When the user lets go, a spring must push the two handles of a rivet gun apart. It sits inside the rear handle, a channel 15.5 mm wide inside, hung on a 3.85 mm cross pin. From that pin, the handle's inner face is 10.4 mm to the rear, and a 7.85 mm pivot pin lies with its centre 9.6 mm above. One end bears on that inner face and the other slides on the front handle's, both about 60 mm below the coil. Tangents from the coil to the two bearing points stand about 16° apart with the tool shut, 20° locked and 61° open. Measured about its own coil, it should still give 0.5 Nm fully open, to overcome friction, and no more than 1.5 Nm shut, since the hand works against it. Oil it lightly; 50,000 a year.

A torsion spring suits two webs that swing apart. The gap between its hanging pin and the pivot pin is 3.8 mm, and the wire has to pass through it, so I take 2.4 mm spring wire.

Wound to 23 mm mean diameter, about 4.4 turns take 14.6 mm of the 15.5 mm width. Free, the legs stand about 98° apart, so the spring is wound up by 37° when open and 82° when shut. Counting the legs as half a turn, the torque shut is 206000 x 2.4⁴ x 1.43/(64 x 23 x 4.95) = 1.3 Nm, and open it is 0.6 Nm. The stress shut is 32M/πd³, about 990 MPa, or 1,070 MPa with curvature, which calls for a high-strength drawn grade such as DH.

The legs are 60 mm long. Each ends in a foot curled up by 35°, so that a rounded bend and not a cut end slides on the coated web.

CAD program (FreeCAD, mm):

```python
"""Opening spring, drawn as it sits in the locked tool, its legs 20° apart. Free, they stand 98° apart.

The origin is on the coil's axis, not at the cross pin. z runs along that axis, and the front leg lies at z = 0 and points to -y.
"""

from math import asin, cos, degrees, radians, sin
import FreeCAD as App
import Part
from FreeCAD import Placement, Rotation, Vector

X, Y, Z = Vector(1, 0, 0), Vector(0, 1, 0), Vector(0, 0, 1)

HEAD = Placement(Vector(4, 0, 224.5), Rotation(Y, 8))
WEB = 23
LEVER_WEB, SPREAD = 13, 14  # its back, and the angle between the two webs when locked
BODY_SHEET = 2.5
BODY_KNEE = Placement(Vector(-WEB, 0, -48), Rotation(Y, -6.5)) * Placement(Vector(), Rotation(Z, 180))
LEVER_SHEET = 2
WIRE = 2.4
WIND_R = 11.5
WIND_PITCH = 2.75
WINDS = 4
WIND_DROP = 17.5
LEG, FOOT, LEG_LIFT = 60, 35, 0.6  # the feet curl up by FOOT degrees; the lever's bend lifts one leg off the web
LEVER_AT = HEAD * Placement(Vector(), Rotation(Y, -SPREAD))
WIND_AT = Placement(Vector(LEVER_WEB - LEVER_SHEET - LEG_LIFT - WIND_R - WIRE / 2, 0, -WIND_DROP), Rotation())


def side(place, x=0, z=0):
    """A point of that frame in the side view."""
    point = place.multVec(Vector(x, 0, z))
    return point.x, point.z


def leg_angle():
    """How far the spring's front leg leans in the head, with its foot on the body's web. The other lies along the lever's web."""
    web = -side((HEAD * BODY_KNEE).inverse() * LEVER_AT * WIND_AT)[0] - BODY_SHEET
    lean = side(BODY_KNEE, 1)[1] - side(BODY_KNEE)[1]
    return degrees(asin((web - WIND_R - WIRE / 2) / LEG) + asin(lean))


WIND = 360 * WINDS + 180 - leg_angle() - SPREAD
WIND_LENGTH = WIND / 360 * WIND_PITCH


def leg_points(place):
    """A leg's root, its bend, and the middle and tip of its curled foot."""
    points = [(WIND_R, 0), (WIND_R, LEG)]
    for angle in (radians(FOOT / 2), radians(FOOT)):
        points.append((WIND_R * cos(angle), LEG + WIND_R * sin(angle)))
    return [place.multVec(Vector(x, y, 0)) for x, y in points]


def spring_path():
    root, bend, middle, tip = leg_points(Placement(Vector(), Rotation(X, 180)))
    root2, bend2, middle2, tip2 = leg_points(Placement(Vector(0, 0, WIND_LENGTH), Rotation(Z, WIND)))
    winds = Part.makeHelix(WIND_PITCH, WIND_LENGTH, WIND_R)
    return [
        Part.Arc(tip, middle, bend).toShape(),
        Part.LineSegment(bend, root).toShape(),
        *winds.Edges,
        Part.LineSegment(root2, bend2).toShape(),
        Part.Arc(bend2, middle2, tip2).toShape(),
    ]


path = spring_path()
foot = path[0]
start = foot.valueAt(foot.FirstParameter)
direction = foot.tangentAt(foot.FirstParameter)
profile = Part.Wire([Part.Circle(start, direction, WIRE / 2).toShape()])
spring = Part.Wire(path).makePipeShell([profile], True, True)

result = spring
Part.show(result)
```
